In a scissor lift, each outer arm turns on a 90 mm pin at its middle. This part sits in the arm and holds the bush.

- Arm: steel plate, 50 thick. Datum is its inside face.
- Bush: 95 outside, 90 bore, 60 long, pressed in from the arm's outside. It must not creep inward.
- A bronze thrust washer, 118 across with a 90.5 bore, rubs on a flat face 5 mm inside the datum. The next arm's plate is only 15 from the datum, so nothing else may stand in that gap.
- Radial load: 250 kN, with a swing of 34° at each lift.
- The two bushes of an arm pair must be in line after the frame is welded.
- Outside the arm, the pin ends 35 beyond the plate.

24 a year, for an indoor press shop.

A 60 mm bush does not fit in a 50 mm plate, so a boss has to carry it. I turn it from S355 tube, 150 across and 75 long: 5 proud inside for the washer, 20 proud outside, where a fillet weld has room. Over the plate's thickness 250 kN presses with 250,000 / (150 x 50) = 33 MPa.

Inside there is no room for a fillet, so a 16 mm bevel sinks the weld, 11 deep in the plate. It also leaves the thrust face 118 across, the size of the washer.

The bush's seat is open to the outside, where borer and press reach it, and is finished to 95 only after the frame is welded, both sides in line. A 3 mm lip with a 91 bore is left at the inner end. It stops the bush from creeping toward the washer and clears the pin, but only by 0.5 all round, so it has to be bored in the same setting as the seat.

The program shows the boss as it is turned for welding, with a bore of 86 right through, which leaves 2.5 a side at the lip and 4.5 at the seat. A boss turned to its finished bores would have nothing left to true up once the weld has pulled it, and its lip could stand in the pin's way.

CAD program (CadQuery, mm):

```python
"""Centre boss, as turned for welding. z = 0 is the thrust face. The bush's seat is bored after welding, from the outer end, where borer and press reach it."""

import cadquery as cq

LEAD = 1  # lead-in chamfer of bores and shaft ends
ARM_T = 50
CENTRE_BOSS = 150
BOSS_PROUD = 20
BOSS_INSIDE = 5
BOSS_BEVEL = 16
BOSS_BORE = 86  # once welded, it is bored in one setting to 91 right through and to 95 for the bush, 72 deep from the outer end, with leads of 1
CENTRE_BOSS_L = BOSS_INSIDE + ARM_T + BOSS_PROUD

boss = (
    cq.Workplane("XY")
    .circle(CENTRE_BOSS / 2)
    .extrude(CENTRE_BOSS_L)
    .faces("<Z").edges().chamfer(BOSS_BEVEL)
    .faces(">Z").edges().chamfer(LEAD)
    .cut(cq.Workplane("XY").circle(BOSS_BORE / 2).extrude(CENTRE_BOSS_L))
)

result = boss
```
